A cooking pot tips on two posts. At the top of each post something must hold the bushes of the pivot pin. We need 300 a year.

Requirements, from the pin's axis and the post's middle:
- The post is a square tube of 304 stainless steel, 80 x 80 mm with 3 mm walls. The pin crosses it level, 37 mm below the plate that closes its top.
- Two flanged bronze bushes press in, one from each end: 36 mm outside, 30 mm long, with a flange 46 mm across and 2 mm thick.
- The pot's fork straddles the post with 90 mm between its plates, and must turn freely against the flanges.
- The pin loads each post with 7.1 kN, about 3,000 times a year.
- Both bushes must line up after all welding.
- Grease reaches the pin between the bushes, through a drilling in the pin itself. The post is washed daily.

Pressing bushes straight into 3 mm tube walls would give them no seat, so a thick sleeve passes through the whole post. It is turned from 304, which welds to the post without a change of filler.

The length is 84 mm. That leaves 2 mm outside each wall for a weld, and with both flanges makes 88 mm, so the fork keeps 2 mm of play in all.

The outside is 55 mm. The 46 mm flange then sits fully on the end face, with 4 mm of flat around it. The load on the tube's walls is 7,100 / (2 x 3 x 55) = 22 MPa.

One straight 36 mm bore serves both bushes. The program shows it finished: the sleeve is first turned with a 35 mm bore, then bored to 36 H7 in one pass after welding has pulled it. The 24 mm between the bushes holds grease. Chamfers of 1 mm at the bore lead the bushes in.

The part in build123d (millimetres):

```python
"""Pivot sleeve. z is the pin's axis, which lies level in the machine; z = 0 is the post's middle."""

from build123d import *

SLEEVE_D = 55
SLEEVE_L = 84
BUSH_D = 36


def turned(*outline, chamfers=None):
    """A round piece about z from its half section (diameter, z); chamfers: {corner's number: size}."""
    corners, points = [Vector(d / 2, z) for d, z in outline], []
    for k, corner in enumerate(corners):
        size = (chamfers or {}).get(k)
        points += [corner + (corners[j % len(corners)] - corner).normalized() * size for j in (k - 1, k + 1)] if size else [corner]
    with BuildPart() as piece:
        with BuildSketch(Plane.XZ):
            with BuildLine():
                Polyline(*points, close=True)
            make_face()
        revolve(axis=Axis.Z)
    return piece.part


half = SLEEVE_L / 2

result = turned((BUSH_D, -half), (SLEEVE_D, -half), (SLEEVE_D, half), (BUSH_D, half), chamfers={0: 1, 1: 0.5, 2: 0.5, 3: 1})
```
